The exhaust pipe of a 20 cm³ two-stroke needs a flange to bolt it to the cylinder. The engine drives a survey UAV for twelve hours at a time.

From the port's centre: two M4 threads in the cylinder, 14 mm to either side, on a flat pad 40 × 22 mm. The pipe is stainless tube of 12.7 mm outside diameter. It comes square to the pad, reaches through flange and gasket, and will be welded to the flange. A 1 mm graphite gasket lies between and has to be squeezed by about a fifth, evenly. Spring washers of 9 mm diameter sit under the screw heads.

Gas arrives at some 600 °C and 0.1 bar. Vibration never stops. Twenty a year.

It gets welded to a stainless pipe and lives at the hottest spot on the aircraft, so it is stainless 304 too. A flat outline with three holes is a laser job; tumbling takes off the burrs.

The gasket sets the stiffness. Gas pressure adds little more than a newton, but a thin flange would bow between two screws 28 mm apart and leak in the middle. I use 2.66 mm sheet.

The outline is an 11 mm wide bar with round ends and a 20.7 mm disc round the pipe. At 39 × 20.7 mm it stays on the pad. The disc leaves a 4 mm ring for sealing, and the bar just holds the washers.

The pipe's hole is 12.8 mm, a close fit for welding. The 4.5 mm screw holes allow for some weld distortion. Between pipe and washer 3 mm remain for the bead.

The part in CadQuery (millimetres):

```python
"""Header flange."""

import cadquery as cq

SIDES = (1, -1)  # both ways along X from the port's centre
PIPE_D = 12.7
PORT_SCREWS = 14
FLANGE_T = 2.66

outline = (
    cq.Workplane("XY")
    .slot2D(2 * PORT_SCREWS + 11, 11)
    .extrude(FLANGE_T)
    .union(cq.Workplane("XY").circle(PIPE_D / 2 + 4).extrude(FLANGE_T))
)

result = (
    outline.faces(">Z")
    .workplane(origin=(0, 0, 0))
    .hole(PIPE_D + 0.1)
    .faces(">Z")
    .workplane(origin=(0, 0, 0))
    .pushPoints([(side * PORT_SCREWS, 0) for side in SIDES])
    .hole(4.5)
)
```
